- Links a servo's lever to the tie bar of a model railway turnout, and presses the blades home.
- Datum: the servo's axis. The lever's arm points away from the turnout. It is 1.5 mm thick, with 1 mm holes at 5.6, 8.3 and 11 mm from the axis.
- The servo's case lies 2.9 mm behind the arm's back face.
- The tie bar is 25 mm from the axis on the far side, and on thick boards up to 86 mm. The customer trims the end.
- Force at 25 mm: 1.4 N sideways, or 2.3 N if the blades jam. A 1 mm error in the end position may take off half of it at most. At 86 mm less force is accepted.
- It must stay on the lever without extra pieces.
- Dry indoor use; 3,000 a year.

One piece of spring steel is both link and spring. From the inner hole to the tie bar it is about 30 mm long. At 0.8 mm thick this length alone would give 0.45 N/mm, but the inner hole does not clamp it: the leg in the hole twists and the staple's back bends, and only the outer hole stops them. For each newton at the tie bar the long leg yields 2.2 mm, the twist of some 3.6 mm of wire adds 1.0 mm and the back 0.4 mm, 3.6 mm in all. That is 0.28 N/mm, so a 1 mm error costs a fifth of the force. The stress is 1.4 × 30 / 0.0503 = 835 MPa, and 1,370 MPa with jammed blades, still under the wire's yield. A 1 mm wire would lose 0.7 N per millimetre, all that is allowed, and has no play in the 1 mm holes; a 0.6 mm wire would see nearly 2,000 MPa.

The wire is bent to a staple that passes through the outer and inner holes from behind the arm. Its legs stand 0.24 mm wider than the holes, so they press against the holes' sides and take up the play. Both are then bent over in front at a 1.2 mm radius, which locks the wire on. The back of the staple stays 1.3 mm clear of the case.

The short tail is 4.5 mm long. The whole wire is 122 mm before bending and reaches about 98 mm past the axis, which leaves some to trim.

CAD program (CadQuery, mm):

```python
"""Throw wire."""

import math
import cadquery as cq

HORN_H = 4.1
ARM_T = 1.5
HORN_HOLES = (5.6, 8.3, 11)
WIRE_D, WIRE_L, WIRE_TAIL_L, WIRE_CHAMFER = 0.8, 122, 4.5, 0.15
WIRE_TAIL_SLOPE, WIRE_SLOPE, WIRE_TAIL_SKEW, WIRE_SKEW = 30, 8.5, 20, 10  # degrees off the arm's face, and about the holes
WIRE_BEND_R, WIRE_TOOL_ROOM = 1.2, 0.3  # both front bends are wrapped round a steel shoe that lies on the arm, and begin above its heel
STAPLE_SPREAD = 0.24


def wire_run(straight, turn):
    """The step along a straight run, then the turn about the wire that sets the next bend's direction."""
    return cq.Location((straight, 0, 0), (1, 0, 0), turn)


def wire_bend(angle):
    """The step through one bend, for a frame with X along the wire and Y toward the inside of the bend."""
    return cq.Location((0, WIRE_BEND_R, 0), (0, 0, 1), angle) * cq.Location((0, -WIRE_BEND_R, 0))


def wire_step(runs):
    """The step from one end of these runs to the other."""
    step = cq.Location()
    for straight, turn, bend in runs:
        step = step * wire_run(straight, turn) * wire_bend(bend)
    return step


def wire_course():
    """The frame at the wire's tail, and (straight, turn, bend) for each run: in at the horn's outer hole, along the back of the arm and out at the inner hole."""
    through, behind = ARM_T + WIRE_TOOL_ROOM, HORN_HOLES[-1] - HORN_HOLES[0] + STAPLE_SPREAD - 2 * WIRE_BEND_R
    runs = [(WIRE_TAIL_L, 0, 90 - WIRE_TAIL_SLOPE), (through, 180 + WIRE_TAIL_SKEW, 90), (behind, 0, 90), (through, 180 + WIRE_SKEW, 90 - WIRE_SLOPE)]
    lengths = [straight + WIRE_BEND_R * math.radians(bend) for straight, _, bend in runs]
    runs.append((WIRE_L - sum(lengths), 0, 0))
    outer_hole = cq.Location(cq.Plane(origin=(HORN_HOLES[-1] + STAPLE_SPREAD / 2, 0, HORN_H - ARM_T), xDir=(0, 0, -1), normal=(0, 1, 0)))
    tail = outer_hole * wire_step([runs[0], (through, 180 + WIRE_TAIL_SKEW, 0)]).inverse
    return tail, runs


def wire_path():
    frame, runs = wire_course()
    edges = []
    for straight, turn, bend in runs:
        start, frame = frame, frame * wire_run(straight, turn)
        edges.append(cq.Edge.makeLine(cq.Vector(start.toTuple()[0]), cq.Vector(frame.toTuple()[0])))
        if bend:
            points = [cq.Vector((frame * wire_bend(share * bend)).toTuple()[0]) for share in (0, 0.5, 1)]
            edges.append(cq.Edge.makeThreePointArc(*points))
            frame = frame * wire_bend(bend)
    return cq.Wire.assembleEdges(edges)


path = wire_path()

wire = (
    cq.Workplane(cq.Plane(origin=path.positionAt(0), normal=path.tangentAt(0)))
    .circle(WIRE_D / 2)
    .sweep(path)
    .faces("%PLANE")
    .edges()
    .chamfer(WIRE_CHAMFER)
)

result = wire
```
